- Sits between a tap's round body and the nut of its wall connection, covers the inlet nipple, and is the stop against which that nipple is tightened.
- Datum: the body's axis, measuring toward the wall.
- Body: a cylinder 45 mm across, lying square to the sleeve.
- Nipple: 14.9 mm across through the sleeve, with an 18.8 mm shoulder that bears at 39 mm.
- Nut: 32 mm across, starting at 39.2 mm and turning freely.
- The nipple's tightening force passes through the sleeve.
- Dry inside, splashed outside, in full view.
- Two per tap, 8,000 a year.

Since the nipple has no other stop, the sleeve works as a short column. It is solid between its 15 mm bore and its 32 mm outside, and the nipple's shoulder clamps it on the body. The outside matches the nut, so the two read as one stem.

One end is milled to the body's 22.5 mm radius. At 32 mm wide, the saddle meets the outside at about 45°, a sound edge to polish and plate. A sleeve nearly as wide as the body would run out to a feather edge there.

The other end is flat at 39 mm, which leaves 0.2 mm to the turning nut. Brass CW617N turns and mills cleanly and takes chrome. The bore is 0.1 mm over the nipple, so the saddle can find its place on the body before it is clamped.

The part in OpenSCAD (millimetres):

```openscad
// Saddle sleeve.

$fn = 96;

EDGE = 0.3;
BODY_D = 45;
PORT_SEAL_D = 15;
SLEEVE_D = 32;
SLEEVE_END = 39;

module body() {
    rotate([0, 90, 0])
        cylinder(d = BODY_D, h = 2 * SLEEVE_D, center = true);
}

module sleeve() {
    difference() {
        rotate_extrude()
            polygon([
                [PORT_SEAL_D / 2, 0],
                [SLEEVE_D / 2, 0],
                [SLEEVE_D / 2, SLEEVE_END - EDGE],
                [SLEEVE_D / 2 - EDGE, SLEEVE_END],
                [PORT_SEAL_D / 2, SLEEVE_END]
            ]);
        body();
    }
}

sleeve();
```
